- Lower half of a drone's nose: carries the electronics and keeps water out.
- Datum: rim plane, midline, rear edge; y forward, z up.
- Upper half: rim corners (±118, 0), (±156, 48), (±138, 164), (±82, 228). Eight 2.9 mm screws at (±142, 24), (±153, 94), (±138, 168), (±62, 232); foam gasket between.
- Frame: two flanges in a plane below, at z -21 by the rear edge, falling 10° forward. They lie under the sides of the floor only, from about x ±78 outward, and end at y 94. M5 screws from inside at (±96, 19) and (±96, 84).
- Power board: underside z -6. Screws 2.9 mm at (±79, 20), (±79, 100), (0, 48).
- Flight board: on dampers that stand at z -8.5. Screws 2.9 mm at (±54, 127), (±54, 185).
- Under the floor: two aerials with M6 studs at (±92, 131); a camera on M3 screws at (±10, 180), its cable in a 10 mm grommet hole at (-52, 151).
- Load: 2.5 kg at 3.1 times its weight.
- Sun, rain. 20,000 a year.

The frame's plane falls 10° while the boards lie level, so the pan is a wedge: about 21 mm deep at the back and 57 at the front. I mould it in ASA, which stands sunlight without paint.

The walls are 2.5 mm thick and lean inward below the rim, between 2° at the back and 16° at the front corners, so they leave the mould freely. Posts of different heights rise from the sloping floor and bring both boards level. Each has a 12 mm deep hole for its thread-forming screw. Eight bosses at the rim take the upper half's screws.

The floor rests on the frame's two flanges, and ahead of y 94 the pan hangs free. The load is 2.5 x 9.81 x 3.1 = 76 N. Were all of it at the front rim, 134 mm past the flanges, it would bend the pan with 76 x 134 = 10,200 N mm. The two side walls alone, taken as 2.5 x 35 mm there, have a section modulus of 2 x 2.5 x 35² / 6 = 1,020 mm³, so they see 10 MPa, and ASA yields at about 40. The rear M5 screws, 75 mm behind the flanges' front end, hold the pan down with 10,200 / 75 / 2 = 68 N each.

The floor's holes stand square to the slope and not along the mould's draw, so they are drilled in a jig. One more, 3 mm wide and near the low front end, lets condensation out, all but a shallow pool ahead of it.

The part in FreeCAD (millimetres):

```python
"""Nose pan, in the aircraft's coordinates: the brief's datum lies at (0, 264, 484), with the same axes.
The floor's holes are measured along its slope, from a line 42 mm behind the rear edge."""

import math
import FreeCAD as App
import Part
from FreeCAD import Vector

DRAFT = 1
RIB_DRAFT = 0.6
WALL = 2.5
CLEAR = {3: 3.4, 5: 5.5, 6: 6.6}
PILOT = {2.9: 2.4}
CANT = 10
FRONT_BEAM = (228, 504)
CORNER_H = 68
NOSE_BOLTS = [(96, 62), (96, 128)]
NOSE_RIM_Z = 484
NOSE_R = 10
NOSE_RIM = [(-118, 264), (118, 264), (156, 312), (138, 428), (82, 492), (-82, 492)]
NOSE_LEAN_DOWN = (2, 6, 10, 16, 14)
NOSE_LUGS = [(s * x, y) for x, y in ((142, 288), (153, 358), (138, 432), (62, 496)) for s in (-1, 1)]
GROMMET_HOLE = 10
BOARD_Z = 478
POWER_Y = 324
FLIGHT_Y = 420
POWER_SCREWS = [(-79, 40), (79, 40), (-79, -40), (79, -40), (0, -12)]
PAN_DRAIN = (40, 228)
FLIGHT_SCREWS = [(x, y) for x in (-54, 54) for y in (-29, 29)]
DAMPER_T = 2.5
AERIAL_AT = (92, 176)
CAMERA_Y = 225
CAMERA_SCREWS = [(-10, 0), (10, 0)]
CAMERA_WAY = (-52, 196)


def slope(degrees):
    return math.tan(math.radians(degrees))


SIDES = (1, -1)
front_beam = App.Placement(Vector(0, *FRONT_BEAM), App.Rotation(Vector(1, 0, 0), -CANT))
belly = front_beam * App.Placement(Vector(0, 0, -CORNER_H / 2), App.Rotation())


def nose_walls(leans):
    """The facets that stand on the nose's rim, leaning inward below it."""
    walls = []
    for a, b, lean in zip(NOSE_RIM, NOSE_RIM[1:], leans):
        normal = Vector(b[1] - a[1], a[0] - b[0], 0).normalize()
        walls.append((((a[0] + b[0]) / 2, (a[1] + b[1]) / 2, NOSE_RIM_Z), normal - Vector(0, 0, slope(lean))))
    return walls


def pad(d, places, z0, z1, draft):
    """Round pads from z0 to z1 that narrow toward z1."""
    h = abs(z1 - z0)
    direction = Vector(0, 0, 1 if z1 > z0 else -1)
    return [Part.makeCone(d / 2, d / 2 - h * slope(draft), h, Vector(x, y, z0), direction) for x, y in places]


def pilots(screw, places, mouth, end):
    """Cored holes for thread-forming screws."""
    return pad(PILOT[screw], places, mouth, end, RIB_DRAFT)


def faceted(facets, r, inset=0):
    """A body of flat facets with edges rounded to r, or the room inside a wall of that inset."""
    body = Part.makeBox(2000, 2000, 2000, Vector(-1000, -1000, -1000))
    for at, normal in facets:
        at, normal = Vector(at), Vector(normal).normalize()
        for s in SIDES if abs(normal.x) > 1e-6 else (1,):
            n = Vector(s * normal.x, normal.y, normal.z)
            waste = Part.makeBox(6000, 6000, 3000, Vector(-3000, -3000, 0))
            waste.Placement = App.Placement(Vector(s * at.x, at.y, at.z) - n * r, App.Rotation(Vector(0, 0, 1), n))
            body = body.cut(waste)
    return body.Solids[0].makeOffsetShape(r - inset, 1e-4, join=0)


def nose_body(inset):
    """The nose below its rim, running on a little above it."""
    facets = [*nose_walls(NOSE_LEAN_DOWN), (belly.Base, belly.Rotation.multVec(Vector(0, 0, -1))),
              ((0, 0, NOSE_RIM_Z + 3 * NOSE_R), (0, 0, 1))]
    return faceted(facets, NOSE_R, inset)


BELLY_HOLES = [(CLEAR[5], [(s * x, y) for s in SIDES for x, y in NOSE_BOLTS]), (CLEAR[6], [(s * AERIAL_AT[0], AERIAL_AT[1]) for s in SIDES]),
               (CLEAR[3], [(x, y + CAMERA_Y) for x, y in CAMERA_SCREWS]), (GROMMET_HOLE, [CAMERA_WAY]), (3, [PAN_DRAIN])]


def nose_pan_moulding():
    bosses = [([(x, y + POWER_Y) for x, y in POWER_SCREWS], BOARD_Z),
              ([(x, y + FLIGHT_Y) for x, y in FLIGHT_SCREWS], BOARD_Z - DAMPER_T)]

    # The posts start inside the floor, 1 mm above its underside
    under = Part.makeBox(1000, 1000, 200, Vector(-500, -500, -199))
    under.Placement = belly
    posts = []
    for places, top in bosses:
        posts += [post.cut(under).Solids[0] for post in pad(7.6, places, top - 60, top, RIB_DRAFT)]

    above = Part.makeBox(1000, 1000, 200, Vector(-500, -100, NOSE_RIM_Z))
    piece = nose_body(0).cut(above)
    lugs = pad(11, NOSE_LUGS, NOSE_RIM_Z, NOSE_RIM_Z - 3, DRAFT)
    lugs += pad(6.6, NOSE_LUGS, NOSE_RIM_Z - 3, NOSE_RIM_Z - 11, DRAFT)
    piece = piece.multiFuse(lugs).removeSplitter()
    piece = piece.cut(nose_body(WALL))
    piece = piece.multiFuse(posts).removeSplitter()

    cores = pilots(2.9, NOSE_LUGS, NOSE_RIM_Z, NOSE_RIM_Z - 11)
    for places, top in bosses:
        cores += pilots(2.9, places, top, top - 12)
    for core in cores:
        piece = piece.cut(core)
    return piece


piece = nose_pan_moulding()
for d, places in BELLY_HOLES:
    for x, y in places:
        hole = Part.makeCylinder(d / 2, WALL + 2, Vector(x, y, -1))
        piece = piece.cut(hole.transformed(belly.toMatrix()))

result = piece.removeSplitter()
Part.show(result)
```
